- Two of these, joined back to back, make the front idler of a rubber track. Each robot has two idlers: 400 pieces a year.
- Datum: the idler's axis and the track's middle plane, where the halves meet.
- The track's inner face runs on a radius of 145 mm. Drive lugs stand 12 mm inward from it, 24 mm wide, centred on the middle plane.
- Each half holds a 6205 bearing, 52 mm outside and 15 mm wide, with its outer face 34 mm from the middle plane.
- A ring, 46 mm outside and 24 mm long, is pressed half into each piece and centres the pair.
- The nearest fixed part is 53 mm from the middle plane.
- In reverse the track pulls on the idler with up to 2,660 N, shared by both halves.
- Mud, stones and water.

A half turned from solid would start as 8.8 kg of aluminium and end at about 1.7 kg. At 400 a year a sand casting in A356 pays, with bore, bearing seat, end faces and the rim's outside turned afterwards.

The rim is 36 mm wide and starts 14 mm from the middle plane, so the pair leaves a 28 mm groove for the 24 mm lugs. It ends at 50 mm, 3 mm short of the fixed part. Web and rim are about 7 mm thick, an even wall that a sand mould fills well, and the rim's inside tapers for draft.

Bore and bearing seat are cut together, so ring and bearing share one axis. The seat is 17 mm deep, which sets the bearing 2 mm inside the hub's end. Four 6.6 mm holes on a 92 mm circle take the bolts that join the halves.

Six tapered windows of 62 mm save 0.34 kg and let mud fall out.

The model, in build123d:

```python
"""Idler half."""

import math
from build123d import *

CLEAR = {3: 3.4, 4: 4.5, 5: 5.5, 6: 6.6, 8: 9.0, 10: 11.0}
TIGHT = 0.005  # on the radius of a small journal that a bearing is pressed onto; more on large ones, and in aluminium seats
LUG_ROOM = 28
IDLER_R = 145
IDLER_W, WHEEL_W, WHEEL_BEARING = 100, 72, (25, 52, 15)  # 6205
BEARING_Z = WHEEL_W / 2 - 2  # from the track's middle to a bearing's outer face
WHEEL_BORE = 46
IDLER_WALL, IDLER_FLANGE, IDLER_HUB, IDLER_BOLTS, IDLER_HOLES = 7, 112, 70, 92, (196, 62)
BOTTOM = (Align.CENTER, Align.CENTER, Align.MIN)
TOP = (Align.CENTER, Align.CENTER, Align.MAX)


def polar(r, degrees):
    return r * math.cos(math.radians(degrees)), r * math.sin(math.radians(degrees))


def circle_of(d, count, start=0):
    return [polar(d / 2, start + 360 * k / count) for k in range(count)]


def level(z, up=1):
    return Plane((0, 0, z), x_dir=(1, 0, 0), z_dir=(0, 0, up))


def half_section(*points):
    """The face that is revolved about z, from (r, z) corners; a third number chamfers that corner."""
    outline = []
    for before, (r, z, *cut), after in zip(points[-1:] + points, points, points[1:] + points[:1]):
        here = Vector(r, 0, z)
        outline += [here + (Vector(p[0], 0, p[1]) - here).normalized() * cut[0] for p in (before, after)] if cut else [here]
    return Face(Wire.make_polygon(outline))


def holes(plane, spots, d, depth):
    with Locations(plane), Locations(*spots):
        Cylinder(d / 2, depth, align=TOP, mode=Mode.SUBTRACT)


def idler_dish(stock=0):
    """The outside of an idler half, from the bolting face round the rim to the hub's end, with stock on the faces that are turned."""
    web, half, lean = LUG_ROOM / 2, IDLER_W / 2, 1 * bool(stock)
    dish = web + IDLER_WALL
    return [(IDLER_FLANGE / 2 - 3, -stock), (IDLER_FLANGE / 2, web, 3), (IDLER_R + stock + lean, web), (IDLER_R + stock, half + stock), (IDLER_R - IDLER_WALL + 1, half + stock),
            (IDLER_R - IDLER_WALL, dish, 4), (IDLER_HUB / 2 + 1, dish, 3), (IDLER_HUB / 2, WHEEL_W / 2 + stock)]


def idler_windows():
    for x, y in circle_of(IDLER_HOLES[0], 6, 30):
        with Locations((x, y, LUG_ROOM / 2)):
            Cone(IDLER_HOLES[1] / 2, IDLER_HOLES[1] / 2 + 0.5, IDLER_WALL, align=BOTTOM, mode=Mode.SUBTRACT)


seat, floor = WHEEL_BEARING[1] / 2 - 2.5 * TIGHT, BEARING_Z - WHEEL_BEARING[2]
with BuildPart() as half:
    revolve(half_section((WHEEL_BORE / 2, 0, 0.5), *idler_dish(), (seat, WHEEL_W / 2, 1), (seat, floor), (WHEEL_BORE / 2, floor)), Axis.Z)
    idler_windows()
    holes(level(LUG_ROOM / 2 + IDLER_WALL), circle_of(IDLER_BOLTS, 4), CLEAR[6], WHEEL_W)

result = half.part
```
